Two of these per saw, 200,000 a year, form the axis on which a circular saw tilts over its base. One sits at each end of the base.

Datum: the inner face of the base's end wall. The wall is 2 mm steel with a 4.6 mm hole. Against its inner face lies the part that turns, also 2 mm steel, with a 6.16 mm hole. It must turn by hand through 45 degrees for the saw's whole life, without rattling, and a separate clamp holds the angle. On the outside of the front wall, another plate comes to within 4 mm of the axis.

Each joint carries up to 150 N across its axis. It is never taken apart. Sawdust gets in, and the saw is kept in unheated garages.

The joint has to be tight in the wall and loose in the moving part, so the rivet has a shoulder. The shoulder is 6 mm across and 2.2 mm long: 0.2 mm longer than the moving sheet is thick, so setting the rivet can't pinch it. In the 6.16 mm hole it has 0.08 mm of play all round.

The 4.5 mm tail passes through the wall, and its end is set to a head 6.6 mm across and 1.4 mm high. That stays 0.7 mm clear of the plate outside. The step between tail and shoulder bears on the wall while the tail is set.

The inner head is 10 mm across and 2 mm high, with a rounded edge, and covers the moving part's hole by almost 2 mm all round.

150 N on the tail is only 9 MPa in shear, so a soft steel will do. I use C10C, cold headed and blackened, which sets without cracking.

The part in FreeCAD (millimetres):

```python
"""Pivot rivet. Z = 0 is the underside of the inner head; the inner face of the base's wall is at Z = -2.2, and the tail points to -Z."""

import FreeCAD as App
import Part
from FreeCAD import Vector

BASE_T = 2
SHEET_T = 2
PLAY = 0.2
PIVOT_D = 6
TAIL_D = 4.5

RIVET_HEAD, RIVET_SET, RIVET_ROUND = (5, 2), (3.3, 1.4), 1.2  # radius and height of the made and the set head
SHOULDER = SHEET_T + PLAY


def make_pivot_rivet():
    (head_r, head_h), (set_r, set_h), far = RIVET_HEAD, RIVET_SET, -SHOULDER - BASE_T

    head = Part.makeCylinder(head_r, head_h)
    rim = max(head.Edges, key=lambda e: e.CenterOfMass.z)
    head = head.makeFillet(RIVET_ROUND, [rim])

    pivot = Part.makeCylinder(PIVOT_D / 2, SHOULDER, Vector(0, 0, -SHOULDER))
    tail = Part.makeCylinder(TAIL_D / 2, BASE_T, Vector(0, 0, far))

    set_head = Part.makeCylinder(set_r, set_h, Vector(0, 0, far - set_h))
    rim = min(set_head.Edges, key=lambda e: e.CenterOfMass.z)
    set_head = set_head.makeFillet(0.8, [rim])

    return head.multiFuse([pivot, tail, set_head]).removeSplitter()


result = make_pivot_rivet()
Part.show(result)
```
